A 12.9 kg laboratory pump stands on four of these, so each carries about 32 N, and 12,000 are needed a year. The foot keeps the pump from sliding and damps its hum at 1,400 rpm.

It fits against the flat underside of a metal tray, at an M4 tapped hole through a 4 mm floor. The screw is a pan-head M4 x 8, with a head 8 mm across and 3.1 mm high, and it must never touch the bench. The hole lies 13 mm from the tray's edge, and the foot should not show beyond it. A hatch with its screw heads hangs 5.1 mm below the tray and needs clearance. Expect water, ethanol and the odd splash of solvent on the bench.

The hatch sets the height: at 8 mm the foot leaves 2.9 mm under its screw heads. NBR grips the bench and damps, and compression moulding gives the shape in one step. But NBR misses the need for solvent: it stands water and ethanol, while acetone swells and softens it. The rubber must change to EPDM, which stands all three, grips and damps much alike, and can be moulded to the same shape.

The foot is 20 mm across at the tray, so its edge stays 3 mm inside the tray's. It tapers to 18 mm at the bench, which lets it out of the mould, and the lower rim is rounded by 1.5 mm.

The screw clamps a web 4 mm thick, which leaves 4 mm of thread for the tray's floor. Its head lies in a recess 4 mm deep and about 9 mm wide, so it stays 0.9 mm clear of the bench before the rubber gives.

CAD program (CadQuery, mm):

```python
"""Foot, drawn upside down: z = 0 lies against the tray, z = foot_h on the bench."""

import cadquery as cq

foot_h = 8
foot_d = 20
foot_web = 4

result = (
    cq.Workplane("XZ")
    .polyline(
        [
            (2.1, 0),
            (foot_d / 2, 0),
            (foot_d / 2 - 1, foot_h),
            (4.6, foot_h),
            (4.4, foot_web),
            (2.1, foot_web),
        ]
    )
    .close()
    .revolve(360, (0, 0, 0), (0, 1, 0))
    .faces(">Z")
    .edges(cq.selectors.RadiusNthSelector(-1))
    .fillet(1.5)
)
```
